- Job: tie the two side beams of a spraying drone's frame together between its tank and its battery, so that they neither spread nor roll.
- Datum: the midpoint between the side beams, x across, z square to the beams' top.
- Side beams: hollow, 50 mm high, inner faces at x = ±133 mm, walls 2.2 mm; they rise 13° toward the nose.
- At each end two M5 × 16 screws come through the side beam's inner wall, at z = ±8 mm.
- Room: 40 mm along the flight direction, between the tank's front and the battery's back.
- Load: the full tank's sideways surge, 200 N end to end, plus twist between the side beams.
- Wet with crop chemicals and hosed down daily.
- 20,000 a year.

A 266 mm strut with the same section all along is a natural extrusion, sawn to length. 6061-T6 is light and takes threads.

The section is a box 20 mm wide and 30 mm high with 2.2 mm walls. A closed box resists the twist between the side beams, which an open channel of this wall would hardly do. Tilted with the frame, it still fits the 40 mm gap.

The screws enter the beam's ends, so the threads have to lie inside the section. Two ribs grow inward from the narrow walls, and each carries a 4.2 mm port at ±8 mm. That is the tapping size for M5, so the ends need no drilling, only taps 16 mm deep. Each screw holds in 13.8 mm of thread. Two screws, 16 mm apart in height, keep each side beam from rolling. Paint protects the outside.

CAD program (FreeCAD, mm):

```python
"""Middle beam."""

import FreeCAD as App
import Part
from FreeCAD import Vector

X = Vector(1, 0, 0)
BEAM_X = 144
BEAM_W = 22
BEAM_WALL = 2.2
BEAM_IN = BEAM_X - BEAM_W / 2
MIDDLE_W, MIDDLE_H, MIDDLE_PORT = 20, 30, 8

SIDES = (1, -1)


def both_sides(points):
    """The whole outline from its right half."""
    return points + [(-y, z) for y, z in reversed(points)]


def long_edges(solid, length):
    return [e for e in solid.Edges if abs(e.Length - length) < 1e-3]


def box_section(w, h, port, port_d, length):
    """An extruded box with a screw port in a rib on each narrow wall."""
    a, b, r = w / 2 - BEAM_WALL, h / 2 - BEAM_WALL, port_d / 2 + 2.3
    box = Part.makeBox(length, w, h, Vector(-length / 2, -w / 2, -h / 2))
    box = box.makeFillet(3, long_edges(box, length))

    half = [(r, -port + r), (r, -b), (a, -b), (a, b), (r, b), (r, port - r)]
    points = [Vector(-length / 2, y, z) for y, z in both_sides(half)]
    hollow = Part.Face(Part.makePolygon(points + points[:1])).extrude(X * length)
    for z, radius in ((port - r, r - 0.5), (b, 0.8)):
        corners = [e for e in long_edges(hollow, length) if abs(abs(e.CenterOfMass.z) - z) < 1e-3]
        hollow = hollow.makeFillet(radius, corners)

    ports = [Part.makeCylinder(port_d / 2, length, Vector(-length / 2, 0, n * port), X) for n in SIDES]
    return box.cut(hollow).cut(ports)


def middle_beam_holes(d, depth):
    """The threads in both ends of the screw ports."""
    return [Part.makeCylinder(d / 2, depth, Vector(s * BEAM_IN, 0, n * MIDDLE_PORT), X * -s) for s in SIDES for n in SIDES]


part = box_section(MIDDLE_W, MIDDLE_H, MIDDLE_PORT, 4.2, 2 * BEAM_IN)
part = part.cut(middle_beam_holes(5, 16))

result = part.removeSplitter()
Part.show(result)
```
